One M8 × 25 cap screw in a spindle's end pulls an aluminium flange and the pieces behind it tight. This part passes the screw's force to the flange.

- The flange's front face has a 25 mm bore with a 0.5 mm chamfer, and an 8 mm keyway that reaches 15.8 mm from the axis.
- The spindle ends 1 mm behind that face. Its thread is 21 mm deep, and the screw should have at least 16 mm in it.
- The screw's head is 13 mm across and 8 high. A cover closes the space 17.9 mm ahead of the flange's face.
- The space round the part is 60 mm across.
- Screw preload about 16 kN; the part must not yield or mark the aluminium.
- 50 a year.

The screw head is 13 mm across and the hole it must bridge is 26, so this is a short, highly bent disc rather than a common washer.

At 16 kN the bending moment across a diameter is 16,000 / π × (14.5 − 5.5) = 46 N m. The section beside the 9 mm hole is 23 × 6 mm, which gives about 330 MPa on average, and about twice that, some 670 MPa, at the hole's edge. Mild steel would yield; 42CrMo4, quenched and tempered to a yield point of 750 MPa, does not. The disc is turned from bar in that state.

At 6 mm thick it leaves the screw 18 mm of thread, and 3.9 mm between its head and the cover.

The outside is 32 mm, just past the middle of the keyway's floor, 15.8 mm from the axis. The floor's two corners, at 16.3 mm, stay uncovered, which does no harm. The ring of contact is about 250 mm², so the flange sees some 64 MPa, well below what hard aluminium takes. The front edge has a 1 mm chamfer; the rear edge stays full, to keep that contact.

The model, in OpenSCAD:

```openscad
// Nose washer. Its front face, under the screw's head, is at z = 0, and the flange's front face at z = -6.

$fn = 96;

EDGE = 0.5;  // half the chamfer of the front edge
CLEAR_8 = 9;
NOSE_WASHER_D = 32;
NOSE_WASHER_THICK = 6;

// corners are (radius, z)
NOSE_WASHER_SECTION = [
    [CLEAR_8 / 2, 0],
    [NOSE_WASHER_D / 2 - 2 * EDGE, 0],
    [NOSE_WASHER_D / 2, -2 * EDGE],
    [NOSE_WASHER_D / 2, -NOSE_WASHER_THICK],
    [CLEAR_8 / 2, -NOSE_WASHER_THICK]
];

module washer() {
    rotate_extrude()
        polygon(NOSE_WASHER_SECTION);
}

washer();
```
